Plate that roofs a mobile fogger's mains compartment and carries about 4 kg of units. Liquid and fingers must not pass. Under 1.5 kg; 200 a year.

Datum: cabinet centre, x right, y rear; plate underside z 410. M4 unless stated.

Posts below: (±176,±139/±163) (±57/±81,213). Hood's inside walls, from z 412 up, x ±191, y ±247, corner radius 52, leaning in 1.2°: side screws at y ±80, z 427.

On top: outlet mounts (±132,−151) (±89,−187) (±90,−145); drains Ø8 (±136.5,−200.5); electrics cover (−35/125,−8/202) (−76/166,97); supply, M3, 105×77 about (5,140); board, M3, 100×70 about (23,47); contactor (114.5,87) (149.5,137); probe (−145/−91,168); manifold (11.5,−37) (36.5,−91), elbow Ø20 (24,−73); earth stud (142,178).

Below: pump bracket (±30,−168); cooler (60/150,−110/−42); sockets Ø10 (98/120/142,22) (−45,14/36/58/80), Ø16 (100,174) (140,58); partition tongues 20×3, along y (−7.5,−130/−60), along x (148.5,−177.5) (−148.5,177.5). Hinge and hoses pass at x ±55, in front of y −184.

The weight limit settles the sheet. At 373 × 488 mm, 2.28 mm aluminium 5052 weighs about 1.1 kg. Stainless would have to be 1 mm thick to stay under 1.5 kg, and would be only a quarter as stiff (200 × 1³ against 70 × 2.28³).

It is laser cut, so the many holes cost little. There are no vents: each hole over the mains is sized for the socket, screw or gasketed unit that shuts it, or for a tongue of the partition. Where a screw comes from outside and nobody can hold a nut, the hole is 5.4 mm for a self-clinching M4 nut.

Two flanges, 220 mm long, fold up at the sides for the hood's screws. They are bent by 91.2° instead of 90, so that they lie flat on the leaning walls. A notch 110 mm wide in the front edge clears the hinge and hoses. The corners are rounded to 52 mm to stay inside the hood.

Liquid has two more ways past the plate. The slots stay open round their tongues, by 0.3 mm along each side and 1.8 mm at each end, so the tongues are bedded in silicone as the plate is lowered onto them. It is a neutral-curing one, as the acid of the common kind attacks aluminium. Beyond the flanges, the plate's edge stands 3 to 5 mm off the hood's walls. The hood's designer is therefore asked for a strip of soft closed-cell foam, 8 mm thick and 12 mm high, stuck inside the hood's foot and hanging 2 mm below it, so that it presses on the plate's edge: round the rear from flange to flange, and from each flange forward to y −178. What gathers on the plate can then leave only at the front, ahead of the partition. Until the hood has this strip, the plate doesn't keep liquid from the mains.

The model, in build123d:

```python
"""Deck. Its underside lies at z = 0 here, which is z 410 in the cabinet."""

import math
from build123d import *

WALL = 3
DRAFT = 1.2  # the formed walls lean to leave their hollow tools, from which they shrink away
BODY_W = 388
RETURN_Y = 124  # the end panels reach round the corners to here, under the side covers
SEAM_Z = 412
HOOD_SCREW_Y, HOOD_SCREW_Z = 80, 427
AIM_UP, AIM_OUT, OUTLET = 34, 40, (136.5, 200.5, 553)
DUCT_L = 80
FOOT_L = 55
FOOT_HOLES = [(-28, 12.5), (28, 12.5), (0, -18.5)]
MOUNT_H = 15
PAN_BOSS = 10.5
NIPPLE_D = 8
HEAVY = 2.66
THICK = 1.9
DECK_T = 2.28
CHASSIS_Z, DECK_Z = 85, 410  # the chassis's top and the deck's underside
POST_W = 54
POST_FOOT = (-14, 12)
DECK_D, DECK_R, DECK_NOTCH_W, DECK_NOTCH_Y, DECK_SIDE, DECK_LEG = 488, 52, 110, -184, 220, 22
REAR_POST_Y = 227
DECK_EARTH = (142, 178)
PARTITION_X = -9
PARTITION_Y = 173
PARTITION_T = 3
WING_END = 160.5
TONGUES = (-130, -60)
TONGUE_W = 20
CLEAR_M3 = 3.4
CLEAR_M4 = 4.5
CLINCH_M4 = 5.4
CLINCH_STANDOFF = 4.2
HANDLE_X = 69
COMPRESSOR_X = 80
HEAD_Y = 82
HEAD_TOP = 162
BUFFER_H = 30
MANIFOLD = (24, -64)
AIR_INLET_Y = 9
MANIFOLD_SCREWS = [(-12.5, 27), (12.5, -27)]
MAIN_HOLE = 24
LOOP_LEAN = 45
SHROUD_POINTS = [(x, y) for x in (60, 150) for y in (-110, -42)]
PUMP_Y = -184
PUMP_BRACKET_LEG = 24
PUMP_BRACKET_HOLES = 60
SUPPLY, CONTACTOR = (5, 140), (132, 112)
BOARD = (23, 47)
BOARD_HOLES = (100, 70)
CASE = (45, 97)
CASE_ROOM = (226, 194, 62)
CASE_WALL = 2
CASE_RIM = 12
CASE_SCREW_X = 80
GASKET_SET = 2
PROBE = (-118, 168)
PROBE_HOLES = 54
DECK_LEADS = {"pump": ("Four-way", 98, 22), "cooling fan": ("Five-way", 120, 22), "console": ("Eight-way", 142, 22), "mains": ("Mains", 100, 174), "compressor": ("Motor", 140, 58),
              "leak": ("Five-way", -45, 14), "band light": ("Three-way", -45, 36), "bottle light": ("Three-way", -45, 58), "level": ("Four-way", -45, 80)}
COUPLING_THREAD = {"Three-way": 8, "Four-way": 8, "Five-way": 8, "Eight-way": 8, "Mains": 12, "Motor": 12}
SOCKET_BODY = {8: (10, 0.75, 15), 12: (16, 1.5, 19)}  # thread in the panel, its pitch, and the length behind the flange
SOCKET_PLAY = 0.2
SUPPLY_HOLE_PITCH = (105, 77)
CONTACTOR_HOLES = (35, 50)
CORNERS = [(-1, -1), (1, -1), (-1, 1), (1, 1)]
SIDES = (-1, 1)
HIGH = (Align.CENTER, Align.CENTER, Align.MAX)
UP = (0, 0, 1)


def sin(degrees):
    return math.sin(math.radians(degrees))


def cos(degrees):
    return math.cos(math.radians(degrees))


def tan(degrees):
    return math.tan(math.radians(degrees))


def grid(across, along, centre=(0, 0)):
    """The four corners of a hole pattern."""
    return [(centre[0] + sx * across / 2, centre[1] + sy * along / 2) for sx, sy in CORNERS]


def flat(places):
    return [(p.position.X, p.position.Y) for p in places]


def facet(sx, sy):
    """The sloping face at a top corner, with its origin at the outlet."""
    aim = Vector(sx * sin(AIM_OUT) * cos(AIM_UP), sy * cos(AIM_OUT) * cos(AIM_UP), sin(AIM_UP))
    return Plane((sx * OUTLET[0], sy * OUTLET[1], OUTLET[2]), x_dir=Vector(UP).cross(aim), z_dir=aim)


FLIP = Rot(180, 0, 0)
DECK_TOP = DECK_Z + DECK_T
POST_Y = RETURN_Y + POST_W / 2
HOOD_IN = BODY_W / 2 - WALL
DECK_W = 2 * (HOOD_IN - (DECK_Z + 2 * DECK_T - SEAM_Z) * tan(DRAFT) - 2 * DECK_T / cos(DRAFT))  # its flanges lie on the hood's walls
SIDE_POSTS = [Pos(sx * (HOOD_IN - POST_W / 2 * tan(DRAFT)), sy * POST_Y, CHASSIS_Z) * Rot(0, 0, 90 - sx * (90 - sy * DRAFT)) for sx, sy in CORNERS]
REAR_POSTS = [Pos(s * HANDLE_X, REAR_POST_Y, CHASSIS_Z) * Rot(0, 0, 90) for s in SIDES]
POSTS = SIDE_POSTS + REAR_POSTS
POST_FEET = [post * Pos(POST_FOOT[0], s * POST_FOOT[1], 0) for post in POSTS for s in SIDES]
HOOD_SCREWS = [Plane((sx * (BODY_W / 2 - (HOOD_SCREW_Z - SEAM_Z) * tan(DRAFT)), sy * HOOD_SCREW_Y, HOOD_SCREW_Z), x_dir=(0, 1, 0), z_dir=(sx * cos(DRAFT), 0, sin(DRAFT))).location for sx, sy in CORNERS]
OUTLETS = [facet(*c).location for c in CORNERS[:2]]
BRACKET_BEND = 90 + AIM_UP
BRACKET_RISE = OUTLET[2] - (DUCT_L + 2 * THICK) * sin(AIM_UP) - DECK_TOP - PAN_BOSS - MOUNT_H - 2 * THICK  # from the foot's bend axis to the fan's axis
BRACKET_DROP = BRACKET_RISE / cos(AIM_UP)
BRACKETS = [o * Pos(0, 0, -DUCT_L) for o in OUTLETS]
FOOT_FRAME = Pos(0, -BRACKET_DROP, -2 * THICK) * Rot(BRACKET_BEND, 0, 0) * Pos(0, -FOOT_L / 2, 2 * THICK)  # under the foot, z down
BRACKET_HOLES = [b * FOOT_FRAME * Pos(x, y) for b in BRACKETS for x, y in FOOT_HOLES]
MOUNTS = [p * Pos(0, 0, MOUNT_H) * FLIP for p in BRACKET_HOLES]
PANS = [Pos(s * OUTLET[0], -OUTLET[1], DECK_TOP) * Rot(0, 0, s * AIM_OUT) for s in SIDES]
SUBBASE_Z = CHASSIS_Z + BUFFER_H
COMPRESSOR = Pos(COMPRESSOR_X, 0, SUBBASE_Z + HEAVY + BUFFER_H)
MANIFOLD_AT = Pos(*MANIFOLD, DECK_TOP + GASKET_SET) * Rot(0, 0, 180)
MAIN_FITTINGS = [COMPRESSOR * Pos(0, -HEAD_Y - 35, HEAD_TOP - 12) * Rot(90, 0, 0) * Rot(0, 0, 270 - LOOP_LEAN), MANIFOLD_AT * Pos(0, AIR_INLET_Y) * FLIP * Rot(0, 0, 90)]  # x along the tube
PUMP_BRACKET_POINTS = [(s * PUMP_BRACKET_HOLES / 2, PUMP_Y + 2 * THICK + PUMP_BRACKET_LEG / 2) for s in SIDES]
WING_Y, WING_TONGUE_X = PARTITION_Y + 1.5 * PARTITION_T, WING_END - TONGUE_W / 2 - 2
WING_TONGUES = [(-s * WING_TONGUE_X, s * WING_Y) for s in SIDES]
CONTACTOR_POINTS = grid(*CONTACTOR_HOLES, CONTACTOR)[::3]
CASE_EDGE = [size / 2 + CASE_WALL + CASE_RIM / 2 for size in CASE_ROOM[:2]]
CASE_HOLES = [*grid(2 * CASE_SCREW_X, 2 * CASE_EDGE[1]), *[(s * CASE_EDGE[0], 0) for s in SIDES]]
CASE_POINTS = [(CASE[0] + x, CASE[1] + y) for x, y in CASE_HOLES]
PROBE_POINTS = [(PROBE[0] + s * PROBE_HOLES / 2, PROBE[1]) for s in SIDES]
MANIFOLD_POINTS = [(MANIFOLD[0] + x, MANIFOLD[1] + y) for x, y in MANIFOLD_SCREWS]
DECK_POINTS = CONTACTOR_POINTS + PROBE_POINTS + MANIFOLD_POINTS + CASE_POINTS
SUPPLY_AT = Pos(*SUPPLY, DECK_TOP)
SUPPLY_HOLES = grid(*SUPPLY_HOLE_PITCH)
SUPPLY_FEET = [SUPPLY_AT * Pos(x, y, -DECK_T) * FLIP for x, y in SUPPLY_HOLES]


def flange(origin, out, up, width, leg, t, angle=90, radius=None):
    """A bend, of inner radius t unless one is given, and its leg, from the middle of a sheet's edge on the face away from the fold."""
    edge = Plane(origin, x_dir=out, z_dir=up)
    axis = Axis(edge.from_local_coords((0, 0, t + (radius or t))), -edge.y_dir)
    with BuildSketch(Plane(edge.from_local_coords((0, 0, t / 2)), x_dir=edge.y_dir, z_dir=out)) as section:
        Rectangle(width, t)
    with BuildPart() as fold:
        revolve(section.sketch, axis, angle)
        extrude(section.sketch.rotate(axis, angle), leg)
    return fold.part


def pierced(outline, holes):
    """An outline less round holes, given as pairs of a diameter and its points."""
    with BuildSketch() as blank:
        add(outline)
        for d, points in holes:
            with Locations(*points):
                Circle(d / 2, mode=Mode.SUBTRACT)
    return blank.sketch


def socket_hole(kind):
    return SOCKET_BODY[COUPLING_THREAD[kind]][0] + SOCKET_PLAY


with BuildSketch() as outline:
    RectangleRounded(DECK_W, DECK_D, DECK_R)  # the foam asked for in the hood's foot is to press on this edge
    with Locations((0, DECK_NOTCH_Y)):  # room for the hatch's hinge and the liquid lines
        RectangleRounded(DECK_NOTCH_W, DECK_NOTCH_W, 10, align=(Align.CENTER, Align.MAX), mode=Mode.SUBTRACT)
    with Locations(*[Location((PARTITION_X + PARTITION_T / 2, y), 90) for y in TONGUES], *WING_TONGUES):
        SlotCenterToCenter(TONGUE_W, PARTITION_T + 0.6, mode=Mode.SUBTRACT)  # silicone fills them round the tongues
holes = [(CLEAR_M4, flat(POST_FEET) + PUMP_BRACKET_POINTS + flat(MOUNTS)), (CLINCH_M4, DECK_POINTS + SHROUD_POINTS), (CLEAR_M3, flat(SUPPLY_FEET)), (CLINCH_STANDOFF, grid(*BOARD_HOLES, BOARD)),
         (NIPPLE_D + 2, flat(PANS)), (MAIN_HOLE, flat(MAIN_FITTINGS[1:])), (4, [DECK_EARTH]), *[(socket_hole(kind), [(x, y)]) for kind, x, y in DECK_LEADS.values()]]
with BuildPart() as deck:
    extrude(pierced(outline.sketch, holes), DECK_T)
    for s in SIDES:  # they lean with the hood's walls
        add(flange((s * DECK_W / 2, 0, 0), (s, 0, 0), UP, DECK_SIDE, DECK_LEG, DECK_T, 90 + DRAFT))
    with Locations(*[Pos(0, 0, -DECK_Z) * p for p in HOOD_SCREWS]):
        Cylinder(CLINCH_M4 / 2, 3 * WALL, align=HIGH, mode=Mode.SUBTRACT)

result = deck.part
```
